This part joins a quadcopter's arm tube to its fold hinge. Datum: the tube's axis at the hinge jaws' outer end; x outward, y to the folding side, z along the fold axis, in mm.

- Tube: 14 outside, 10 inside, replaceable with a hand key.
- Hinge: 4 mm pin at (-24, 7.5). The lined jaws leave 17.04 in height; their walls are at y = -9.8, with root radii of 2, and x = -35. The arm folds 117°.
- Latch base: 6.6 x 19.4, two M2 screws at x = 8.5 and 17.5, on a face at y = -9.5.
- A buffer, 10 x 4, at x = -5.5, is squeezed 0.6 against the back wall and must stay in when folded.
- A 6.5 wire bundle runs from the tube into the body, bent no tighter than 9 radius.
- Thrust: 52 N, 220 out.
- One design for left and right corners; 1,200 a year.

Tube seat, pivot and latch face must hold their positions to each other, so all are milled in one piece of 7075-T6 and anodised. The body is 17 mm high and symmetrical about its mid-plane where it meets the hinge. Turned over, it fits the other side.

The tube sits 20 mm deep in a 14.04 mm bore with 1.5 mm of wall above and below. A 1 mm slit, sawn last, and two M2.5 screws through separate lugs clamp it.

Inside the jaws, the tongue carries the pivot in a rounded knuckle. A 7.5 mm passage leads the wires out along a 6 mm radius drum, which bends the bundle's centre to about 9 mm. The long back edges are chamfered 1.2 mm to clear the jaws' rounded roots.

The buffer is pressed into a 9.5 mm seat, 1 mm deep, so it stays in. Above the seat the pocket widens to 13 mm, because squeezed polyurethane needs room to bulge.

The model, in CadQuery:

```python
"""Arm socket. The moving half of a hinge. Turned over, it serves the other hand."""

import math

import cadquery as cq

M2 = 2
M25 = 2.5
M25_CLEAR = 2.7
PIVOT = (-24, 7.5)                              # the fold axis, in the socket's axes
SOCKET_L, SOCKET_H, SOCKET_SIDE, LATCH_FACE = 22, 17, 9, 9.5
STOP_GAP = 0.3                                  # latched, between the tongue's back and the housing's wall
LUG_XS, LUG_W, LUG_OUT, LUG_ROOT_R = (5.75, 18.75), 6.5, 12.7, 2.1
KNUCKLE_R, KNUCKLE_BLEND_R = 4, 5.5
TONGUE_L, TONGUE_R = 30, 2.5
SOCKET_CHAMFER = 1.2
SEAT_DEPTH = 20
SLIT, SAW_D, SAW_END = 1, 32, (0, 20.5)
CLAMP_Y, CLAMP_BORE_D, CLAMP_BORE_DEPTH = 9.4, 4.8, 2.5
LEAD_IN = 0.3
PASSAGE_D, PASSAGE_Y = 7.5, -1.25
MOUTH_D, MOUTH_Y = 8, -1.6                                          # the passage's countersink, clear of the drum
DRUM_R, DRUM_Y = 6, PASSAGE_Y + PASSAGE_D / 2 + 0.1
HEEL_X, HEEL_R = -21.5, 2.1                     # ends before the pivot, so it never sweeps the wires' room
STOP_X = -5.5
STOP_H = 4
STOP_SQUEEZE = 0.6
STOP_SEAT_D, STOP_SEAT_H, STOP_ROOM_D = 9.5, 1, 13                  # a tight seat, and room to bulge
STOP_DEPTH = STOP_H - STOP_SQUEEZE - STOP_GAP
PIN_D = 4
SEAT_D = 14.04                                  # room for the anodising, which keeps the carbon off the metal
BASE_SCREW_XS = (8.5, 17.5)


def lug_corners():
    """Both clamp lugs, from the outer end inward."""
    near, far = [(x - LUG_W / 2, x + LUG_W / 2) for x in LUG_XS]
    return [(far[1], LUG_OUT, 0.5), (far[0], LUG_OUT, 1), (far[0], SOCKET_SIDE, LUG_ROOT_R), (near[1], SOCKET_SIDE, LUG_ROOT_R),
            (near[1], LUG_OUT, 1), (near[0], LUG_OUT, 1), (near[0], SOCKET_SIDE, LUG_ROOT_R)]


def drum_corners():
    """The tongue's inner end: round the drum and along the heel."""
    return [(-TONGUE_L, PIVOT[1] + KNUCKLE_R, TONGUE_R), (-TONGUE_L, DRUM_Y, DRUM_R), (HEEL_X, DRUM_Y, HEEL_R), (HEEL_X, -LATCH_FACE, HEEL_R)]


def tongue(lugs, inner_end):
    """The tongue with its knuckle, between the given lugs and inner end."""
    knuckle_x = PIVOT[0] + math.sqrt(KNUCKLE_R**2 - (SOCKET_SIDE - PIVOT[1]) ** 2)
    side = [(SOCKET_L, -LATCH_FACE, 0.5), *lugs, (knuckle_x, SOCKET_SIDE, KNUCKLE_BLEND_R)]
    diagonal = KNUCKLE_R * math.sqrt(0.5)
    body = (
        cq.Workplane("XY", origin=(0, 0, -SOCKET_H / 2))
        .polyline([c[:2] for c in side])
        .threePointArc((PIVOT[0] + diagonal, PIVOT[1] + diagonal), (PIVOT[0], PIVOT[1] + KNUCKLE_R))
        .polyline([c[:2] for c in inner_end], includeCurrent=True)
        .close()
        .extrude(SOCKET_H)
    )
    for x, y, r in [*side, *inner_end]:
        body = body.edges(cq.selectors.NearestToPointSelector((x, y, 0))).fillet(r)
    return body


top = cq.Workplane("XY", origin=(0, 0, SOCKET_H / 2))
clamp_head = cq.Workplane(cq.Plane(origin=(0, CLAMP_Y, -SOCKET_H / 2), xDir=(1, 0, 0), normal=(0, 0, -1)))
outer_end = cq.Workplane("YZ", origin=(SOCKET_L, 0, 0))
latch_face = cq.Workplane("XZ", origin=(0, -LATCH_FACE, 0))

chamfers = (
    cq.Workplane("YZ")
    .pushPoints([(-LATCH_FACE, -SOCKET_H / 2), (-LATCH_FACE, SOCKET_H / 2)])
    .polygon(4, 2 * SOCKET_CHAMFER)
    .extrude(TONGUE_L, both=True)
)
socket = tongue(lug_corners(), drum_corners()).cut(chamfers)

socket = (
    socket.copyWorkplane(outer_end)
    .pushPoints([(0, 0)])
    .cskHole(SEAT_D, SEAT_D + 2 * LEAD_IN, 90, SEAT_DEPTH)
    .copyWorkplane(outer_end)
    .pushPoints([(PASSAGE_Y, 0)])
    .hole(PASSAGE_D)
)

# the passage's mouth, with its run-out through the heel's root
mouth = (
    cq.Workplane("XY", origin=(HEEL_X, MOUTH_Y, 0))
    .polyline([(-PASSAGE_D, 0), (-PASSAGE_D, MOUTH_D / 2), (0, MOUTH_D / 2), (MOUTH_D / 2, 0)])
    .close()
    .revolve(360, (0, 0, 0), (1, 0, 0))
)
socket = socket.cut(mouth)

socket = (
    socket.copyWorkplane(top)
    .pushPoints([PIVOT])
    .hole(PIN_D)
    .edges(cq.selectors.BoxSelector((PIVOT[0] - 1, PIVOT[1] - 1, -SOCKET_H), (PIVOT[0] + 1, PIVOT[1] + 1, SOCKET_H)))
    .chamfer(LEAD_IN)
)

# the slitting saw's cut
saw_cut = (
    cq.Workplane("XY", origin=(0, 0, -SLIT / 2))
    .pushPoints([(SAW_END[0] + SOCKET_L, SAW_END[1])])
    .slot2D(2 * SOCKET_L + SAW_D, SAW_D)
    .extrude(SLIT)
)
socket = socket.cut(saw_cut)

socket = (
    socket.copyWorkplane(top)
    .pushPoints([(x, CLAMP_Y) for x in LUG_XS])
    .hole(M25)
    .copyWorkplane(clamp_head)
    .pushPoints([(x, 0) for x in LUG_XS])
    .cboreHole(M25_CLEAR, CLAMP_BORE_D, CLAMP_BORE_DEPTH, SOCKET_H / 2)
    .copyWorkplane(latch_face)
    .pushPoints([(x, 0) for x in BASE_SCREW_XS])
    .hole(M2, LATCH_FACE / 2)
    .copyWorkplane(latch_face)
    .pushPoints([(STOP_X, 0)])
    .cboreHole(STOP_SEAT_D, STOP_ROOM_D, STOP_DEPTH - STOP_SEAT_H, STOP_DEPTH)
)

result = socket
```
